A teach pendant is stored in a shallow box on a robot's side. This part is the box's front: it frames the pendant, hides its coiled cable and keeps it in place.

Origin: box centre, on its back plane, seen from the front.
- The box is an open tray of 1.5 mm sheet, 405 x 305 mm outside, with walls 22 mm high and a powder coat.
- The walls have holes for M3 screws from outside, 12 mm forward: at x ±58 in the top wall and ±154 in the bottom one. The threads belong to this part.
- The front face lies 35 mm forward.
- The pendant, centred at x -5, is 280 mm wide and runs from y -102 to 110, with sloping upper shoulders. Small toes under its lower edge must be caught behind the front.
- A turning latch needs an M6 thread at (0, 128).
- A 12 mm cable socket with a 15 mm hexagon nut leaves the bottom wall at x -5, 12 mm forward.
- 300 a year.

The tray is already there, so the front can be a second tray turned over into it. I laser cut and fold 1.5 mm 5052 aluminium, which bends without cracking and needs no mould.

The lid measures 401 x 301 mm outside. The tray is 402 x 302 inside, so 0.5 mm per side is left for bends and powder coat, and the screws draw the edges together. The folded edges are 31 mm deep, which takes them past the screw line and stops 2.5 mm short of the tray's floor.

The window follows the pendant's outline with 1.5 mm of gap. Below it a frame of about 47 mm remains for the toes to hook behind.

Sheet this thin can't hold a thread, so four 4.2 mm holes take clinch nuts for the M3 screws and a 9 mm hole takes a rivet nut for the latch. An open notch 22 mm wide in the lower edge lets the lid slide over the socket and its nut.

The model, in build123d:

```python
"""Holder lid. Lies on its face; it is turned over about y onto the tray."""

from build123d import *

CABINET_Y = 228.5
PANEL_T = 1.5
HOLDER = (405, 305)
HOLDER_Z = 610
HOLDER_DEPTH = 35
PENDANT_X, PENDANT_W, PENDANT_BOTTOM, PENDANT_SHOULDER, PENDANT_TOP, PENDANT_CREST = -5, 280, 508, 701, 720, 160
LOCK_Z = 738
LEAD_Y = -242
Y = Vector(0, 1, 0)
Z = Vector(0, 0, 1)
CUT = Mode.SUBTRACT


def facing(at, way):
    """The place at a point whose z axis looks that way."""
    return Plane(at, z_dir=way).location


def outline(points, plane=Plane.XY):
    """A polygon; a third number rounds that corner."""
    with BuildSketch(plane) as sketch:
        with BuildLine():
            Polyline(*[p[:2] for p in points], close=True)
        make_face()
        for p in points:
            if len(p) > 2:
                fillet(sketch.vertices().sort_by_distance((p[0], p[1], 0))[0], p[2])
    return sketch.sketch


def rod(start, way, d, length, mode=Mode.ADD):
    with Locations(facing(start, way)):
        Cylinder(d / 2, length, align=(Align.CENTER, Align.CENTER, Align.MIN), mode=mode)


def block(x0, x1, y0, y1, z0, z1, r=0, mode=Mode.ADD, plane=Plane.XY):
    """A rectangle with corner radius r, extruded from z0 to z1 of the plane."""
    with BuildSketch(plane.offset(z0)) as sketch, Locations(((x0 + x1) / 2, (y0 + y1) / 2)):
        RectangleRounded(x1 - x0, y1 - y0, r) if r else Rectangle(x1 - x0, y1 - y0)
    extrude(sketch.sketch, z1 - z0, dir=plane.z_dir, mode=mode)


def pierce(plane, centres, d, depth):
    with BuildSketch(plane) as sketch, Locations(*centres):
        Circle(d / 2)
    extrude(sketch.sketch, depth, dir=plane.z_dir, mode=CUT)


def folded(points, t, r, plane, z0, z1):
    """Sheet of thickness t, lying left of the line through the points, with inside radius r; extruded from z0 to z1 of the plane."""
    path = [Vector(p) for p in points]
    normals = [Z.cross(b - a).normalized() for a, b in zip(path, path[1:])]
    near, far = [], []
    for p, m, n in zip(path, [normals[0], *normals], [*normals, normals[-1]]):
        q, turn = p + (m + n) * (t / (1 + m.dot(n))), m.cross(n).Z
        radii = ((), ()) if abs(turn) < 1e-6 else ((r + t,), (r,)) if turn > 0 else ((r,), (r + t,))
        near.append((p.X, p.Y, *radii[0]))
        far.append((q.X, q.Y, *radii[1]))
    extrude(outline(near + far[::-1], plane.offset(z0)), z1 - z0, dir=plane.z_dir)


def tray(width, height, t, sides, ends):
    """A sheet with four folded edges, lying on z = 0; sides and ends are the heights of the long and the short edges."""
    x, y = width / 2, height / 2
    folded([(-x, ends), (-x, 0), (x, 0), (x, ends)], t, t, Plane.XZ, 3 * t - y, y - 3 * t)
    folded([(-y, sides), (-y, 0), (y, 0), (y, sides)], t, t, Plane.YZ, 3 * t - x, x - 3 * t)


RIVET_HOLE = {5: 7, 6: 9, 8: 11}
LID_SCREWS = ((-58, 1), (58, 1), (-154, -1), (154, -1))
WINDOW_GAP = 1.5
LEAD_OUT = -LEAD_Y - CABINET_Y - PANEL_T
LID = [size - 2 * PANEL_T - 1 for size in HOLDER]  # play for the bends and the powder coat; the screws spring the lid's edges shut


def pendant_outline(grow, plane, shift=0):
    x, bottom, top = PENDANT_W / 2 + grow, PENDANT_BOTTOM - HOLDER_Z - grow, PENDANT_TOP - HOLDER_Z + grow
    half = [(x, bottom, 10 + grow), (x, PENDANT_SHOULDER - HOLDER_Z + 0.75 * grow, 12 + grow), (PENDANT_CREST / 2, top, 60)]
    return outline([(shift + u, v, r) for u, v, r in half] + [(shift - u, v, r) for u, v, r in half[::-1]], plane)


CLINCH = {3: (6.3, 1.5, 4.2), 4: (7.9, 2, 5.4)}  # body, height, shank

with BuildPart() as part:
    tray(*LID, PANEL_T, HOLDER_DEPTH - 4, HOLDER_DEPTH - 4)
    extrude(pendant_outline(WINDOW_GAP, Plane.XY, -PENDANT_X), PANEL_T, dir=Z, mode=CUT)
    pierce(Plane.XY, [(0, LOCK_Z - HOLDER_Z)], RIVET_HOLE[6], PANEL_T)
    for x, s in LID_SCREWS:
        rod((x, s * LID[1] / 2, HOLDER_DEPTH - LEAD_OUT), Y * -s, CLINCH[3][2], PANEL_T, CUT)
    block(-PENDANT_X - 11, -PENDANT_X + 11, 11, 50, LID[1] / 2 - 3, LID[1] / 2, 3, CUT, Plane.XZ)

result = part.part
```
